Two flat faces in a pump's air valve need a seal between them: a plastic pilot plate below and an aluminium valve body above. Both are 117 x 104 mm with 11 mm corners. Positions are from the centre, x along the length.

Four 5/16 screws pass at x ±47.5, y ±41. Three air slots, 36 mm along y and 10 mm wide, lie at x = -16, 0 and 16, all centred on y = 11; either outer one may hold 8.6 bar while its neighbour is vented. The plate's top also has open channels, 4 mm wide, which your part must roof over. They run from (-12, -27) and (12, -27) to the far ends at (50, 0) and (-50, 0). Air must cross at those two ends and at (0, -27), where the body has 4 mm holes.

The joint closes to 1.25 mm. The screws are tightened to only 10 N m. Quantity: 400 a year.

With light screws and a plastic plate, the seal has to yield easily. I use nitrile sheet 1.5 mm thick, which the joint squeezes by 0.25 mm, or 17%. A steel-rule die cuts outline and openings in one stroke, and such a die is cheap enough for 400 a year.

The outline and the three slots follow the faces, which leaves 6 mm of rubber between neighbouring slots to part live air from exhaust. Screw holes are 8.5 mm.

Over the channels the sheet stays whole, so it forms their roof. Only three small holes pierce it, at (0, -27) and (±50, 0). They are 5 mm wide over 4 mm ports, so a gasket that lies half a millimetre off does not cover the air's way. The hole at (0, -27) keeps 4.5 mm of rubber to the channels passing on either side.

The part in CadQuery (millimetres):

```python
"""Upper gasket."""

import cadquery as cq

UNC_5_16 = "5/16-18"
CLEAR = {UNC_5_16: 8.5}
PILOT_Y = -27
FEED_X = 50
FEED_D = 4
PLATE_L = 117
PLATE_W = 104
PLATE_R = 11
GASKET_T = 1.5
VALVE_SCREWS = [(a * 47.5, b * 41) for a, b in ((1, 1), (-1, 1), (-1, -1), (1, -1))]
PORT_PITCH = 16
PORTS, SLOT_Y, SLOT_L, SLOT_W = (-PORT_PITCH, 0, PORT_PITCH), 11, 36, 10  # the middle slot is the exhaust, the outer two lead to the cylinders


def valve_plate(thickness):
    """The outline, screw holes and three air slots that the pilot body and its gaskets share."""
    return (
        cq.Workplane("XY")
        .rect(PLATE_L, PLATE_W)
        .extrude(thickness)
        .edges("|Z")
        .fillet(PLATE_R)
        .faces(">Z")
        .workplane(origin=(0, 0, 0))
        .pushPoints(VALVE_SCREWS)
        .hole(CLEAR[UNC_5_16])
        .pushPoints([(x, SLOT_Y) for x in PORTS])
        .slot2D(SLOT_L, SLOT_W, 90)
        .cutThruAll()
    )


gasket = (
    valve_plate(GASKET_T)
    .faces(">Z")
    .workplane(origin=(0, 0, 0))
    .pushPoints([(0, PILOT_Y), (FEED_X, 0), (-FEED_X, 0)])
    .hole(FEED_D + 1)
)

result = gasket
```
